In a ball launching machine, this upright carries the right-hand bearing of the tilting head, and the head's drive. Measured back and up from the pivot's centre, it meets: a bearing housing with a 32 mm pilot and three M4 screws on a 41 mm circle; a gearmotor on the inner face, its shaft at (125, -70), with a 12 mm pilot and four M4 threads 9 mm ahead of and 31 mm behind the shaft, 14 mm above and below it; a tab of the opposite upright, with M5 screws at (93, -79) and (93, -43); an infrared sensor at (39.5, 14.4), its M3 threads 10 mm to each side; and an M5 cable clip at (170, -22). The steel floor lies 121 mm below the pivot, with M5 threads 14 mm outside the upright at -36, 96 and 224 mm. Two 60 mm motors swing past, above and below the pivot's support. Recoil and the drive's push together put up to 1.1 kN on the bearing, inclined up to 48°. We need 3,000 a year, and can't weld.

One piece has to join a bearing, a drive and a floor without welding, so it is laser cut from 3 mm S235 and bent once. The bend makes a 20 mm foot with three screw holes, 284 mm long so that it spreads the load along the floor.

The pivot needs support from behind, because the motors swing above and below it. A neck 36 mm deep therefore reaches forward to the bearing. The load's vertical part is up to 820 N. About 60 mm behind the pivot that gives 49 N m, and 49,000 / (3 × 36² / 6) = 76 MPa. The level part, 740 N at that slope, acts 10 mm below the neck's middle and adds 7,400 / 648 + 740 / (3 × 36) = 18 MPa. Together that is 94 MPa, well under the 235 MPa at which S235 yields.

The housing's pilot sits in a 32.2 mm hole, and its three M4 threads are tapped straight into the sheet, which saves nuts beside the moving head. Gearmotor, tab, sensor and clip get plain clearance holes, with a 6 mm eye for the sensor's beam. Powder coating protects the steel outdoors. The three threads, the 32.2 mm hole and the 12.2 mm hole for the gearmotor's pilot must be masked for it, because 0.1 mm of powder a side would clog the threads and take up all the play of both pilots.

The part in CadQuery (millimetres):

```python
"""Yoke cheek. x points right, y back and z up; the pivot's axis lies at y = -86, z = 148, and the upright's inner face at x = 63."""

import math
import cadquery as cq

CLEAR = {3: 3.4, 4: 4.5, 5: 5.5, 6: 6.6}  # ISO 273 clearance holes
SHEET = 2
PLATE = 3
SLAB = 8  # aluminium plate
SKIRT_Z = 27
LANE_X = -68  # middle plane of the balls' path
TILT_RANGE = (5, 45)
PIVOT_Y, PIVOT_Z = -86, 148
PLATE_X = LANE_X + 42
HOUSING_FLANGE = (49, 4)
HOUSING_D = 32
HOUSING_PCD = 41
SHAFT_COLLAR = (30, 5)
SHAFT_NECK = (18, 2)
YOKE_W = 67
YOKE_Y = (-134, 150)
YOKE_THROAT = -5
YOKE_WEB_Z = (58, 116)
YOKE_FOOT = 20
YOKE_SCREW_Y = (-122, 10, 138)
TAB_SCREWS = ((7, 69), (7, 105))
CLIP_SCREW = (84, 126)
LEVER_ANGLE = 65
CRANK_AT = (39, 78)
MARK_R = 42
GEARBOX_PILOT = 12
GEARBOX_HOLES = tuple((x, y) for x in (-9, 31) for y in (-14, 14))
SENSOR_PITCH = 20
SENSOR_EYE = 6
BASE_Z = SKIRT_Z - SHEET
MOTOR_X = PLATE_X + SLAB
CHEEK_X = MOTOR_X + SHAFT_COLLAR[1] + SHAFT_NECK[1] + HOUSING_FLANGE[1]
RIGHT_X = CHEEK_X + PLATE + YOKE_W
BASE_TOP = BASE_Z + SHEET


def polar(r, angle):
    return r * math.cos(math.radians(angle)), r * math.sin(math.radians(angle))


def shifted(at, places):
    return [(at[0] + x, at[1] + y) for x, y in places]


HOME_SENSOR = shifted((PIVOT_Y, PIVOT_Z), [polar(MARK_R, LEVER_ANGLE - TILT_RANGE[1])])[0]
HOUSING_HOLES = [polar(HOUSING_PCD / 2, 60 + k * 120) for k in range(3)]
SENSOR_HOLES = [(side * SENSOR_PITCH / 2, 0) for side in (1, -1)]


def cheek(x):
    """A side of the yoke. Its neck reaches forward between the two motors to the pivot; its foot runs along the floor."""
    (toe, heel), root, nose = YOKE_Y, BASE_TOP + 2 * PLATE, HOUSING_FLANGE[0] / 2 + 0.5
    rail, chin, brow = YOKE_WEB_Z[0] - 4, PIVOT_Z - 8, PIVOT_Z + nose + 3

    # corners (y, z, radius)
    corners = [
        (toe, root, 0),
        (heel, root, 0),
        (heel, rail, 8),
        (CLIP_SCREW[0] + 13, CLIP_SCREW[1] + 9, 10),
        (-15, brow, 40),
        (PIVOT_Y - nose, brow, nose - 1),
        (PIVOT_Y - nose, PIVOT_Z - nose, nose - 1),
        (PIVOT_Y + 10, PIVOT_Z - nose, 20),
        (PIVOT_Y + 27, chin, 30),
        (YOKE_THROAT, chin, 22),
        (YOKE_THROAT, rail, 3),
        (toe, rail - 8, 6),
    ]
    upright = (
        cq.Workplane("YZ", origin=(x, 0, 0))
        .polyline([(y, z) for y, z, _ in corners])
        .close()
        .extrude(PLATE)
    )
    for y, z, radius in corners:
        if radius:
            upright = upright.edges(cq.selectors.NearestToPointSelector((x + PLATE / 2, y, z))).fillet(radius)

    # the bend and the foot behind it
    bend_x, half = x + 2 * PLATE, math.sqrt(0.5)
    foot = (
        cq.Workplane("XZ", origin=(0, heel, 0))
        .moveTo(x, root)
        .threePointArc((bend_x - 2 * PLATE * half, root - 2 * PLATE * half), (bend_x, root - 2 * PLATE))
        .lineTo(bend_x + YOKE_FOOT, root - 2 * PLATE)
        .lineTo(bend_x + YOKE_FOOT, root - PLATE)
        .lineTo(bend_x, root - PLATE)
        .threePointArc((bend_x - PLATE * half, root - PLATE * half), (x + PLATE, root))
        .close()
        .extrude(heel - toe)
        .edges("|Z and >X")
        .fillet(4)
    )

    screws = [(bend_x + YOKE_FOOT / 2 + 1, y) for y in YOKE_SCREW_Y]
    return (
        upright.union(foot)
        .copyWorkplane(cq.Workplane("XY", origin=(0, 0, root)))
        .pushPoints(screws)
        .hole(CLEAR[5], 2 * PLATE)
        .copyWorkplane(cq.Workplane("YZ", origin=(x + PLATE, 0, 0)))
        .pushPoints([(PIVOT_Y, PIVOT_Z)])
        .hole(HOUSING_D + 0.2, PLATE)
        .pushPoints(shifted((PIVOT_Y, PIVOT_Z), HOUSING_HOLES))
        .hole(4, PLATE)
    )


side = (
    cheek(RIGHT_X)
    .copyWorkplane(cq.Workplane("YZ", origin=(RIGHT_X + PLATE, 0, 0)))
    .pushPoints([*TAB_SCREWS, CLIP_SCREW])
    .hole(CLEAR[5], PLATE)
    .pushPoints([CRANK_AT])
    .hole(GEARBOX_PILOT + 0.2, PLATE)
    .pushPoints(shifted(CRANK_AT, GEARBOX_HOLES))
    .hole(CLEAR[4], PLATE)
    .pushPoints([HOME_SENSOR])
    .hole(SENSOR_EYE, PLATE)
    .pushPoints(shifted(HOME_SENSOR, SENSOR_HOLES))
    .hole(CLEAR[3], PLATE)
)

result = side
```
